Each spring launcher of a toy dart blaster is a tube split along its axis. This is the upper half, and the owner should see through it whether a dart is in. Zero is the rear face, on the tube's axis. The lower half is 63.2 mm long and 13 mm wide at the seam. On its seam stand two tongues, 0.5 x 0.5 mm, just outside the bore, and two pointed ridges 0.32 mm high at 5.8 mm from the axis. All four run along the middle 50.8 mm of its length. Inside run a 9.4 mm spring, seated 5.5 mm from zero, and a 9.6 mm slider that must stay in at the muzzle. The dart is 8.6 mm wide, with an upright key, 1.2 mm wide, reaching 5.25 mm from its axis. Its 5 mm tail leaves through the rear. A barb on the tail, 45° from the key and to its left as seen from behind, must be held there against 10.8 N and come free when the tail is pushed aside by about 0.7 mm. Stay within 50 mm of the carousel's shaft, which lies 38.1 mm below and 12.7 mm beside the tube. Make 400,000 a year.

Seeing the dart calls for a clear plastic, and a cocked spring for a tough one. I choose polycarbonate, injection moulded in a polished cavity and tinted smoky. It is welded ultrasonically: the ridges melt into a groove 0.12 mm deep, and the tongues fit slots that keep flash out of the bore.

The bore has a radius of 4.9 mm. It narrows to 4.4 mm in the last 2 mm, which stops the slider. A groove 1.9 mm wide takes the key, so a dart enters only with its barb toward the hook.

The hook stands in the rear wall, facing 45° from the key, with its edge 1.8 mm from the dart's axis. A barb of 2.5 mm radius then overlaps it by 0.7 mm. A ramp leads the tail in, and the rear face is undercut by 8° so that the spring draws the two together.

The core forms bore, groove and ramp in one pull. Outside are flat facets with thin ribs, a brim along the seam and a pair of pointed ears at each end.

CAD program (CadQuery, mm):

```python
"""Launcher cover.

y = 0 is the middle of its length: the rear face, the brief's zero, is y = 31.6, and the muzzle's face y = -31.6.
The seam is z = 0, and the cover lies above it.
"""

import math
import cadquery as cq

P = 12.7  # hole pitch of the construction kit from which the blaster is built; its beams and grid follow from it
H = P / 2  # beam thickness, half a pitch
EDGE = 0.15  # every outline stays this far inside the grid
DRAFT = 1
RIB = 1.15
REAR = 2.5 * P - EDGE
MUZZLE, MUZZLE_WALL, REAR_WALL = -REAR, 2, 5.5
TUBE = 6.05
TUBE_BORE = 4.9
MUZZLE_BORE = 4.4
TUBE_RIB, BRIM, BRIM_THICK = 0.35, 6.5, 1.1  # a brim runs along the seam on the cover
TUBE_RIBS = [k * H for k in range(-4, 5)]
EAR, EAR_THICK, EAR_AT, EAR_TIP, EAR_ROOT = 6.9, 1.4, 3.8, 0.5, 2.7  # two at each end of the cover: height; their tips from the middle, and radius; where their inner edges begin
TONGUE = 0.5
RIDGE_AT = 5.8
BEAD = (0.6, 0.12)
FACET, SPINE, CREST = 2.8, 6.35, 3.8  # of the clear cover
TAIL_HOLE, HOOK, HOOK_LEAN, HOOK_LAND = 4, 1.8, 45, 1  # radius; the hook's edge from the dart's axis, the way it faces, and its length behind the ramp
RAKE, SEAR_PLAY = 8, 0.05  # hook and barb are undercut, so that the spring draws them together harder than it bends the rod away
DART_OFF = 0.16  # the dart lies off the tube's axis, away from the hook, and the muzzle further still, so that their play can't tip the barb off its edge
SPRING_FITTED = 32
SLIDER_LENGTH = 3
SPRING_SEAT = REAR - REAR_WALL
SPRING_FRONT = SPRING_SEAT - SPRING_FITTED
SHOULDER = SPRING_FRONT - SLIDER_LENGTH  # where the slider pushes the dart
KEYWAY = 1.9
KEYWAY_TOP = 5.35
PILOT_LENGTH = 1.5
ROOT = SHOULDER + PILOT_LENGTH  # of the rod that springs
UP = (True, True, False)


def across(y):
    """The plane square to a launcher at y; its normal points to the muzzle."""
    return cq.Workplane("XZ", origin=(0, y, 0))


def rod_along_y(radius, y0, y1):
    return across(y0).circle(radius).extrude(y0 - y1)


def off_axis(distance):
    """A shift from the tube's axis, away from the hook."""
    lean = math.radians(HOOK_LEAN)
    return cq.Vector(-distance * math.sin(lean), 0, -distance * math.cos(lean))


HOOK_EDGE = cq.Plane(
    origin=off_axis(DART_OFF),
    xDir=(0, 1, 0),
    normal=(math.cos(math.radians(HOOK_LEAN)), 0, -math.sin(math.radians(HOOK_LEAN))),
)  # on the dart's axis: the normal runs along the hook's edge, and local y points at it


def launcher_bore():
    """The chamber of spring and slider, the muzzle, and the hole that the tail passes."""
    return (
        rod_along_y(TAIL_HOLE, REAR + 1, 0)
        .union(rod_along_y(TUBE_BORE, SPRING_SEAT, MUZZLE + MUZZLE_WALL))
        .union(rod_along_y(MUZZLE_BORE, 0, MUZZLE - 1).translate(off_axis(1.5 * DART_OFF)))
    )


def hook():
    """What stands in the cover's half of the tail hole: a ramp that leads the tail in from anywhere within the spring, and the edge that holds its barb."""
    return (
        cq.Workplane(HOOK_EDGE)
        .polyline([
            (SPRING_SEAT, TAIL_HOLE + 2 * DART_OFF),
            (REAR - HOOK_LAND, HOOK),
            (REAR + 2, HOOK),
            (REAR + 2, TUBE),
            (SPRING_SEAT, TUBE),
        ])
        .close()
        .extrude(TUBE, both=True)
    )


def hook_back():
    """The notch in the cover's rear face that undercuts the hook, and in which the barb lies."""
    rake = math.radians(RAKE)
    right = TAIL_HOLE - 0.6
    left = right - (TAIL_HOLE + 1)

    def sear(x):
        """A point of the raked face, with the barb's play."""
        return x, REAR - SEAR_PLAY / math.cos(rake) - (x - off_axis(DART_OFF).x) * math.tan(rake)

    return (
        cq.Workplane("XY")
        .polyline([sear(left), sear(right), (right, REAR + 1.5), (left, REAR + 1.5)])
        .close()
        .extrude(2 * EAR)
    )


def cover_bore():
    """The cover's side of the bore: less the hook, and with the groove for the dart's key."""
    keyway = (
        cq.Workplane("XY", origin=(0, MUZZLE - 1, 0))
        .box(KEYWAY, ROOT + 2 - MUZZLE, KEYWAY_TOP + DART_OFF / 2, centered=(True, False, False))
        .translate(off_axis(DART_OFF))
    )
    return launcher_bore().cut(hook()).union(keyway)


SEAM = 2 * TUBE_RIBS[-1]


def seam_room():
    """In the cover: the tongues don't bottom, and the melt has a shallow groove."""
    return (
        cq.Workplane("XY")
        .box(2 * (TUBE_BORE + TONGUE + 0.03), SEAM + 0.2, TONGUE + 0.15, centered=UP)
        .union(cq.Workplane("XY").box(2 * RIDGE_AT + BEAD[0], SEAM + 0.2, BEAD[1], centered=UP))
    )


def drafted(y0, y1):
    """A slice of the cover from y0 to y1, whose ends lean in."""
    return (
        cq.Workplane("XY", origin=(0, (y0 + y1) / 2, 0))
        .rect(3 * EAR, y1 - y0)
        .extrude(EAR + 0.5, taper=DRAFT)
    )


def facets(out):
    """The cover's section, all along the launcher."""
    side = [(out, 0), (out - 0.06, FACET), (out - TUBE + FACET, SPINE)]
    return (
        across(REAR)
        .polyline(side + [(-x, z) for x, z in side[::-1]])
        .close()
        .extrude(REAR - MUZZLE)
    )


def ears():
    """The section of a pair of pointed ears, all along the launcher."""
    ear = (
        across(REAR)
        .moveTo(EAR_AT, EAR + EAR_TIP)
        .radiusArc((BRIM, BRIM_THICK), 2 * BRIM)
        .lineTo(BRIM, 0)
        .lineTo(0, 0)
        .lineTo(0, FACET)
        .lineTo(EAR_ROOT, FACET)
        .close()
        .extrude(REAR - MUZZLE)
        .edges("|Y")
        .edges(">Z")
        .fillet(EAR_TIP)
    )
    return ear.union(ear.mirror("YZ"))


first, last, ribbed = TUBE_RIBS[0] - RIB / 2, TUBE_RIBS[-1] + RIB / 2, facets(TUBE + TUBE_RIB)

# over the groove at the muzzle
crest_foot = (CREST + 0.6) / 2
crest_top = crest_foot - SPINE / math.tan(math.radians(87))
crest = (
    across(TUBE_RIBS[0])
    .polyline([(-crest_foot, 0), (crest_foot, 0), (crest_top, SPINE), (-crest_top, SPINE)])
    .close()
    .extrude(TUBE_RIBS[0] - MUZZLE)
)

cover = (
    rod_along_y(TUBE - 0.1, REAR, MUZZLE)
    .union(crest)
    .union(cq.Workplane("XY").box(2 * BRIM, REAR - MUZZLE, BRIM_THICK, centered=UP))
    .intersect(drafted(MUZZLE, REAR))
    .union(facets(TUBE).intersect(drafted(first, last)))
)
for y in TUBE_RIBS:
    cover = cover.union(ribbed.intersect(drafted(y - RIB / 2, y + RIB / 2)))
for y in (MUZZLE, REAR - EAR_THICK):
    cover = cover.union(ears().intersect(drafted(y, y + EAR_THICK)))
cover = cover.cut(seam_room()).cut(cover_bore()).cut(hook_back())

result = cover
```
